A 10 kV cartridge fuse shows that it has blown by a button that springs out of its lower end. Until then a thin wire through the fuse's middle holds the button in.
- The fuse's outer end faces are 358 mm apart. The wire reaches from one to the other.
- It passes holes of 0.7 mm in the upper cap, in the floor of the spring's cup and in the button. Between them it runs in a ceramic core with a 3 mm bore.
- The spring pulls on it with 4 N for the life of the fuse.
- It lies electrically parallel to the fuse element, a silver wire of 0.28 mm² about 700 mm long, which carries 5.8 A at full load.
- It must take only a small share of that current, and melt once the element has parted.
- Three fuses to a substation: 900 wires a year.

The wire has to be a poor conductor beside the silver element, yet hold a spring for years. Stainless steel 304 does both. At Ø0.6 and 358 long it has 0.72 × 0.358 / 0.283 = 0.91 Ω, against 0.016 × 0.70 / 0.283 = 0.04 Ω in the element. It therefore carries about 5.8 × 0.04 / 0.95 = 0.24 A and stays cool. A copper wire of this size would take more than half of the current.

When the element parts, the current is left with this path only, melts the wire and frees the button.

The spring's 4 N gives 4 / 0.283 = 14 MPa, which is very little for this steel.

Ø0.6 passes the 0.7 holes with just enough room for solder at the upper cap and at the button. The length of 358 ends flush with both faces of the fuse. The wire is straightened from the reel and cut; it has no other feature.

CAD program (FreeCAD, mm):

```python
"""Pilot wire."""

import FreeCAD as App
import Part
from FreeCAD import Vector

FUSE_BODY = 292
FUSE_CAP_L = 33
FUSE_END = FUSE_BODY / 2 + FUSE_CAP_L
PILOT_D = 0.6

result = Part.makeCylinder(PILOT_D / 2, 2 * FUSE_END, Vector(0, 0, -FUSE_END))
Part.show(result)
```
